A toy quadcopter needs a soft body that guards its four rotors at the side and covers its middle. Datum: craft centre, on top of the frame's arm sockets, where the hull rests; nose towards -x.

- Rotors: 138 mm in diameter, axes at (±83, ±83), blades between z = 12 and 19.3.
- Frame: a square beam, 44.2 outside, corners cut at 28.7 from the centre, rises 5 mm through the hull. Ribs 1.1 thick run on along the diagonals to 35. The hull rests on the arm sockets outside the beam.
- Two clamp plates come down from above. Their 3.2 mm bosses stand at (±20.4, ±26.7), and their 5.6 mm ends press at z = 2.6.
- The board's plugs reach z = 8.2, and their wires rise above them.
- Battery lead: two 1.3 mm wires cross the rear beam at y = 4.5 and 7.9, in a comb that reaches z = 7, and drop behind the beam at x = 30.
- Canopy: a thin shell cemented on at z = 19.5, from x = -94 to 112, 66 wide at the middle and 12 between rotors.
- Knocks against walls and furniture.
- At most 380 mm square and 40 g.

Soft, light and in one piece points to moulded bead foam, here of 150 g/L. At that density 40 g allows 267 cm³, so the shape is a skin, not a block.

Four rings of 152 bore and 174 outside run into each other. Their crest stands at 19.5, just above the blades. From below, a groove 13.7 deep leaves walls of about 3 mm, and four cross ties per ring join the outer lip to the inner. Webs, wedges and deck are hollowed to the same skin. The hull then weighs about 35 g. All hollows open downward or upward, so the mould needs no slide.

The floor is 3 mm thick and stays only at the four corners, over the arm sockets. The plates squeeze it by 0.4. Holes of 2.8 grip the 3.2 bosses, so the plates stay in when the hull is lifted off. An opening fitted round the frame's beam locates the hull. Two plinths 3 high give the canopy's cement an upright face.

The part in build123d (millimetres):

```python
"""Hull."""

import math
from itertools import accumulate
from build123d import *

ROTOR_XY = 83                         # rotor shafts and ring centres, from both centre planes
DRAFT = 0.6
LEAD_IN = 0.3
GLUE_PLAY = 0.1                       # room for the adhesive in glued seats
ROTORS = [("front left", -1, -1, -1, 139), ("rear left", 1, -1, 1, 42),
          ("rear right", 1, 1, -1, -39), ("front right", -1, 1, 1, 50)]
RING_IN, RING_OUT = 76, 87            # their lower edges are left square, for the skin to fill
CREASE_Z, CREST_Z = 10, 19.5
CREASE_IN, CREASE_OUT = 76.4, 86.5
CREST_IN, CREST_OUT, CREST_ROUND = 80.5, 84, 1.2
WEB_Z, WEB_REACH, WEB_HOLLOW, WEB_ROUND, WEB_WIDTH, WEB_SPAN = 11, 144, 65, 3.5, 72, 316
WEDGE_R, WEDGE_ROOT, WEDGE_WIDTH = 170, 100, 116
WEDGE_BACK = [(169.7, 3), (166, 8.3), (160, 11), (145, 14.3), (125, 16.8), (WEDGE_ROOT, 18)]   # radius, height
NOSE_RIB_AT, NOSE_RIB_SIZE, NOSE_RIB_SLOPE = (-148.5, 10, 10.8), (19.5, 6), 13
TAIL_RIBS = [(167, 0), (163, 27), (163, -27)]                                                  # rear end, side
TAIL_RIB_LENGTH, TAIL_RIB_WIDTH, TAIL_RIB_Z, TAIL_RIB_ROUND = 36, 13, 14.8, 5
SADDLE_FRONT, SADDLE_REAR, SADDLE_WIDTH = -95, 113, 40      # raised deck under the canopy
SADDLE_WAIST, SADDLE_SLOPE = (62, 34), 1                    # half axes of its wide middle
FOAM_DRAFT, CORE_DRAFT = 2, 1
PLINTHS, PLINTH = [(-86, -33), (33, 104)], 3                # they stand in the canopy, which is glued round them
POCKET = (59, 59.2)                   # room over the board and the clamp plates
HULL_FLOOR, FLOOR_GAP = 3, 31         # a corner of floor lies on each arm's socket
HULL_HOLE_D = 2.8                     # tight on the clamp plates' bosses, which stay in when the hull is lifted off
SKIN, GROOVE_Z, KNEE, DECK_OPENING = 3, 13.7, 0.6, 104
GROOVE_TIES, GROOVE_TIE_STEP = 4, 29  # cross walls tie each ring's outer lip to the inner
SEAM_ROOM = (7.4, 37)                 # where two rings meet, their grooves are one
WEDGE_ROOF = [(166.8, 2.1), (164.1, 5.9), (159.1, 8.1), (144.5, 11.3), (124.7, 13.8), (WEDGE_ROOT, 15)]       # radius, height
CANOPY_ROWS = [(-90, None, 3.5, 2.6), (-78, None, 11.3, 3.2), (-67, None, 17, 3.6), (-56, None, 18.4, 4),
               (-44, None, 18.4, 3.7), (-32, None, 18.3, 2.7), (-20, 31, 18.3, 2.2), (-8, 32.8, 18.3, 2.1),
               (4, 33, 18.3, 2.1), (16, 31.8, 18.2, 2.1), (28, 27.8, 18.1, 2.3), (40, None, 18, 3),
               (52, None, 18, 3.6), (64, None, 17.6, 3.7), (75, None, 16.2, 3.6), (86, None, 13.6, 3.3),
               (97, None, 9.2, 3), (103, None, 6.4, 2.8), (109, 10, 3.5, 2.6)]
CANOPY_WALL, CANOPY_DRAFT, CANOPY_END_LEAN, CANOPY_LEDGE = 0.25, 4, 20, 0.2
ROOT_SCREW_R, ROOT_SCREW_SIDE = 33.3, 4.4
BEAM_SPAN = 42
BEAM = 1.1
BEAM_CORNER = 1.7
GUSSET_END, GUSSET_SLOT = 35, 2                    # a gusset braces each corner on its socket's roof, in a slot of the hull's floor
ROOF_START = 27
UP = (Align.CENTER, Align.CENTER, Align.MIN)
RING_CENTRES = [(sx * ROTOR_XY, sy * ROTOR_XY) for _, sx, sy, _, _ in ROTORS]
ARM_ANGLES = [math.degrees(math.atan2(y, x)) for x, y in RING_CENTRES]
PODS = [Location((x, y, 0), (0, 0, a + 180)) for (x, y), a in zip(RING_CENTRES, ARM_ANGLES)]       # +x runs along the arm to the centre
ROOT_HOLES = [(ROOT_SCREW_R, side * ROOT_SCREW_SIDE) for side in (1, -1)]
SOCKET_SCREWS = [tuple((Rot(0, 0, a) * Pos(x, y)).position)[:2] for a in ARM_ANGLES for x, y in ROOT_HOLES]
HULL_SCREWS = [(x, y) for x, y in SOCKET_SCREWS if abs(x) < abs(y)]      # from below, through the frame into the clamp plates


def lean(height, angle=DRAFT):
    """How far a drafted wall moves in over its height."""
    return height * math.tan(math.radians(angle))


def profile(points, rounds=(), plane=Plane.XZ):
    """A closed outline on an upright plane; rounds lists (corner, radius)."""
    with BuildSketch(plane) as outline:
        with BuildLine():
            Polyline(*points, close=True)
        make_face()
        for corner, radius in rounds:
            fillet(outline.vertices().sort_by_distance((*corner, 0))[0], radius)
    return outline.sketch


def beam_outline(grow=0, corner=0):
    """The inside of the frame's ring beam, a square with cut corners; grown on its sides and at its corners."""
    half = BEAM_SPAN / 2 + grow
    with BuildSketch() as ring:
        Rectangle(2 * half, 2 * half)
        chamfer(ring.vertices(), 2 * half - (ROOF_START + corner) * math.sqrt(2))
    return ring.sketch


def hull_ring():
    with BuildPart() as ring:
        crest = [(CREST_OUT, CREST_Z), (CREST_IN, CREST_Z)]
        revolve(profile([(RING_OUT, 0), (CREASE_OUT, CREASE_Z), *crest,
                         (CREASE_IN, CREASE_Z), (RING_IN, 0)], [(corner, CREST_ROUND) for corner in crest]), Axis.Z)
    return ring.part


def hull_webs():
    """What fills the room between the rings: side webs, nose and tail wedges, and the middle."""
    with BuildPart() as hollow:
        edge = (WEB_HOLLOW + lean(WEB_Z + 0.2, FOAM_DRAFT), WEB_Z + 0.2)
        revolve(profile([(0, 0), (WEB_HOLLOW, 0), edge, (edge[0] + 2 * WEB_ROUND, edge[1]), (0, 2 * WEB_Z)], [(edge, WEB_ROUND)]), Axis.Z)
    with BuildPart() as wedges:
        with BuildSketch(Plane.XZ):
            with BuildLine():
                Spline((WEDGE_R, 0), *WEDGE_BACK)
                Polyline(WEDGE_BACK[-1], (WEDGE_ROOT, 0), (WEDGE_R, 0))
            make_face()
        revolve(axis=Axis.Z.reverse())
        Box(3 * WEDGE_R, WEDGE_WIDTH, CREST_Z, align=UP, mode=Mode.INTERSECT)
    with BuildPart() as webs:
        Box(WEB_WIDTH, WEB_SPAN, WEB_Z, align=UP)
        with Locations(*[Location((0, side * (WEB_REACH + WEB_HOLLOW), 0), (0, 0, side * 90)) for side in (1, -1)]):
            add(hollow.part, mode=Mode.SUBTRACT)
        Box(2 * WEDGE_ROOT + 2, 2 * SADDLE_WAIST[0], CREASE_Z + 0.5, align=UP)
        add(wedges.part)
        with Locations(*TAIL_RIBS):
            add(tail_rib())
        with Locations(*RING_CENTRES):
            Cylinder((RING_IN + RING_OUT) / 2 - 0.5, CREST_Z, align=UP, mode=Mode.SUBTRACT)
    return webs.part


def hull_saddle():
    """The raised deck that carries the canopy; here the rings' inner walls rise upright to the crest."""
    with BuildPart() as saddle:
        with BuildSketch(Plane.XY.offset(CREASE_Z)):
            with Locations(((SADDLE_FRONT + SADDLE_REAR) / 2, 0)):
                Rectangle(SADDLE_REAR - SADDLE_FRONT + 1, SADDLE_WIDTH)
        extrude(amount=CREST_Z - CREASE_Z, taper=FOAM_DRAFT)
        for height, spread in ((CREASE_Z, SADDLE_SLOPE), (CREST_Z, 0)):
            with BuildSketch(Plane.XY.offset(height)):
                Ellipse(SADDLE_WAIST[0] + spread, SADDLE_WAIST[1] + spread)
        loft()
        with Locations(*[(x, y, CREASE_Z) for x, y in RING_CENTRES]):
            Cone(CREASE_IN, CREASE_IN + lean(CREST_Z - CREASE_Z, FOAM_DRAFT), CREST_Z - CREASE_Z, align=UP, mode=Mode.SUBTRACT)
    return saddle.part


def nose_rib():
    with BuildPart() as rib:
        with BuildSketch():
            Ellipse(*NOSE_RIB_SIZE)
            split(bisect_by=Plane.XZ)
        revolve(axis=Axis.X)
    return rib.part


def tail_rib(inset=0):
    """One rib of the tail, or with an inset the room under its skin."""
    with BuildPart() as rib:
        with BuildSketch(Plane.XY.offset(1)):
            with Locations((-TAIL_RIB_LENGTH / 2, 0)):
                SlotOverall(TAIL_RIB_LENGTH - 2 * inset, TAIL_RIB_WIDTH - 2 * inset)
        extrude(amount=TAIL_RIB_Z - inset - 1, taper=FOAM_DRAFT)
        fillet(rib.edges().group_by(Axis.Z)[-1], TAIL_RIB_ROUND - inset)
    return rib.part


def ducts(low, high):
    """Four cones on the rotor axes, each end given as (radius, height)."""
    with BuildPart() as cones:
        with Locations(*[(x, y, low[1]) for x, y in RING_CENTRES]):
            Cone(low[0], high[0], high[1] - low[1], align=UP)
    return cones.part


def deck_room():
    """The room under the canopy's deck and plinths; near the middle it runs right through."""
    low, top = -1, CREST_Z + PLINTH + 1
    spans = [(SADDLE_FRONT + SKIN, SADDLE_REAR - SKIN, CREST_Z - SKIN), (PLINTHS[0][0] + SKIN, PLINTHS[1][1] - SKIN, CREST_Z + PLINTH - SKIN),
             (-DECK_OPENING / 2, DECK_OPENING / 2, top)]
    with BuildPart() as room:
        for start, end, height in spans:
            with BuildSketch(Plane.XY.offset(low)):
                with Locations(((start + end) / 2, 0)):
                    Rectangle(end - start, POCKET[1])
            extrude(amount=height - low, taper=CORE_DRAFT)
        add(ducts((RING_IN + SKIN, low - 1), (RING_IN + SKIN + lean(top - low + 2, FOAM_DRAFT), top + 1)), mode=Mode.SUBTRACT)
    return room.part


def hull_coring():
    """The room under the skin: a groove in each ring, and hollows under webs, wedges and deck."""
    low, knee, roof = -1, CREASE_Z - KNEE, WEDGE_ROOF[-1][1]
    with BuildPart() as groove:
        top = CREASE_OUT - SKIN + (CREST_OUT - CREASE_OUT) * (GROOVE_Z - knee) / (CREST_Z - CREASE_Z)
        revolve(profile([(RING_IN, low), (RING_OUT - SKIN, low), (CREASE_OUT - SKIN, knee), (top, GROOVE_Z), (RING_IN, GROOVE_Z)]), Axis.Z)
        with BuildSketch(Plane.XY.offset(GROOVE_Z)):
            with PolarLocations(ROTOR_XY, GROOVE_TIES, 180 - GROOVE_TIE_STEP * (GROOVE_TIES - 1) / 2, GROOVE_TIE_STEP * GROOVE_TIES):
                Rectangle(2 * (RING_OUT - RING_IN), SKIN + 2 * lean(GROOVE_Z, CORE_DRAFT))
        extrude(amount=low - GROOVE_Z, taper=CORE_DRAFT, mode=Mode.SUBTRACT)
    with BuildPart() as duct:
        revolve(profile([(0, low - 1), (RING_IN + SKIN, low - 1), (CREASE_IN + SKIN, knee), (CREST_IN + SKIN, CREST_Z - KNEE),
                         (0, CREST_Z)]), Axis.Z)
    with BuildPart() as coring:
        revolve(profile([(0, low), (WEDGE_R - SKIN, low), *WEDGE_ROOF, (0, roof)]), Axis.Z.reverse())
        with BuildSketch(Plane.XY.offset(low - 1)):
            near, half = POCKET[0] / 4, WEDGE_WIDTH / 2
            Polygon((near, -near), (half, -half), (WEDGE_R, -half), (WEDGE_R, half), (half, half), (near, near), align=None)
            mirror(about=Plane.YZ)
        extrude(amount=CREST_Z, dir=(0, 0, 1), taper=FOAM_DRAFT, mode=Mode.INTERSECT)
        with BuildSketch(Plane.XY.offset(low)):
            Rectangle(WEB_WIDTH, WEB_SPAN)
            with GridLocations(0, 2 * (WEB_REACH + WEB_HOLLOW), 1, 2):
                Circle(WEB_HOLLOW + SKIN, mode=Mode.SUBTRACT)
        extrude(amount=WEB_Z - SKIN - low, taper=FOAM_DRAFT)
        with BuildSketch(Plane.XY.offset(low)):
            with GridLocations(0, 2 * ROTOR_XY, 1, 2):
                Rectangle(*SEAM_ROOM)
        extrude(amount=GROOVE_Z - low, taper=FOAM_DRAFT)
        with Locations(*TAIL_RIBS):
            add(tail_rib(SKIN))
        with Locations(*PODS):
            add(groove.part)
            add(duct.part, mode=Mode.SUBTRACT)
        add(deck_room())
        # The corners of the floor stay, with the walls that carry them
        with BuildSketch(Plane.XY.offset(low - 1)):
            Rectangle(POCKET[0], POCKET[1] + 2 * SKIN)
        extrude(amount=2 * CREST_Z, taper=-CORE_DRAFT, mode=Mode.SUBTRACT)
        with BuildSketch(Plane.XY.offset(low)):
            Rectangle(FLOOR_GAP, POCKET[1] + 2 * SKIN + 2)
            Rectangle(POCKET[0] + 2, FLOOR_GAP)
        extrude(amount=WEB_Z - SKIN - low, taper=FOAM_DRAFT)
        # Room for the frame's ring beam, which locates the hull, and for its gussets
        extrude(beam_outline(BEAM + LEAD_IN, BEAM_CORNER + LEAD_IN), amount=HULL_FLOOR, taper=FOAM_DRAFT)
        with BuildSketch(), PolarLocations(ROOF_START, 4, 45):
            Rectangle(GUSSET_END + LEAD_IN - ROOF_START, GUSSET_SLOT, align=(Align.MIN, Align.CENTER))
        extrude(amount=HULL_FLOOR, taper=FOAM_DRAFT)
    return coring.part


def hull_pocket():
    """The room over the floor, open to the top."""
    top = CREST_Z + PLINTH + 1
    with BuildPart() as pocket:
        with BuildSketch(Plane.XY.offset(HULL_FLOOR)):
            Rectangle(POCKET[0] + 2 * lean(HULL_FLOOR + 2, CORE_DRAFT), POCKET[1])
        extrude(amount=top - HULL_FLOOR, taper=-CORE_DRAFT)
        wall = CREASE_IN + lean(CREST_Z - CREASE_Z, FOAM_DRAFT) + SKIN
        add(ducts((wall + lean(CREST_Z, CORE_DRAFT), 0), (wall - lean(top + 1 - CREST_Z, CORE_DRAFT), top + 1)), mode=Mode.SUBTRACT)
    return pocket.part


def hull_plinths():
    with BuildPart() as plinths:
        with Locations((0, 0, CREST_Z)):
            add(canopy_dome(CANOPY_WALL + GLUE_PLAY))
        with BuildSketch(Plane.XY.offset(CREST_Z - 1)):
            for start, end in PLINTHS:
                with Locations(((start + end) / 2, 0)):
                    Rectangle(end - start, POCKET[1])
        extrude(amount=PLINTH + 1, taper=FOAM_DRAFT, mode=Mode.INTERSECT)
    return plinths.part


def canopy_section(x, half, height, fullness, tilt, skirt):
    """An arch across the canopy, with drafted sides that may run on below the rim."""
    fine = []
    for k in range(361):
        cos, sin = math.cos(math.radians(k / 2)), abs(math.sin(math.radians(k / 2)))
        reach = (abs(cos) ** fullness + sin ** fullness) ** (-1 / fullness)
        fine.append(((half - lean(height * reach * sin, CANOPY_DRAFT)) * reach * cos, height * reach * sin))
    run = [0, *accumulate(map(math.dist, fine, fine[1:]))]
    points = [min(zip(run, fine), key=lambda spot: abs(spot[0] - run[-1] * k / 14))[1] for k in range(15)]
    feet = [(side * (half + lean(skirt, CANOPY_DRAFT)), -skirt) for side in (-1, 1) if skirt]
    with BuildSketch(Plane((x, 0, 0), x_dir=(0, 1, 0), z_dir=(1, 0, -lean(1, tilt)))) as arch:
        with BuildLine():
            add(Edge.make_spline([Vector(p) for p in points], parameters=list(range(15))))
            Polyline(points[-1], *feet, points[0])
        make_face()
    return arch.sketch


def canopy_dome(wall=0, skirt=0):
    """The canopy's outer shape, or with a wall the room inside it."""
    rim, sections = CREASE_IN + lean(CREST_Z - CREASE_Z, FOAM_DRAFT) + CANOPY_LEDGE, []
    rows = [(x, half or ROTOR_XY - math.sqrt(rim ** 2 - (ROTOR_XY - abs(x)) ** 2), *rest) for x, half, *rest in CANOPY_ROWS]
    for k, (x, half, height, fullness) in enumerate(rows):
        before, after = rows[max(k - 1, 0)], rows[min(k + 1, len(rows) - 1)]
        across, up = (math.hypot(1, (after[i] - before[i]) / (after[0] - before[0])) for i in (1, 2))
        end = (k == 0) - (k == len(rows) - 1)
        sections.append(canopy_section(x + end * wall, half - wall * across, height - wall * (up if not end else 0.9), fullness, end * CANOPY_END_LEAN, skirt))
    with BuildPart() as dome:
        loft(sections)
    return dome.part


with BuildPart() as hull:
    add(hull_webs())
    with Locations(*PODS):
        add(hull_ring())
    add(hull_saddle())
    add(hull_plinths())
    x, y, z = NOSE_RIB_AT
    with Locations(*[Location((x, side * y, z), (0, -NOSE_RIB_SLOPE, 0)) for side in (1, -1)]):
        add(nose_rib(), rotation=(90, 0, 0))
    add(hull_coring(), mode=Mode.SUBTRACT)
    add(hull_pocket(), mode=Mode.SUBTRACT)
    with Locations(*HULL_SCREWS):
        Cone(HULL_HOLE_D / 2, HULL_HOLE_D / 2 + lean(HULL_FLOOR, FOAM_DRAFT), HULL_FLOOR, align=UP, mode=Mode.SUBTRACT)

result = hull.part
```
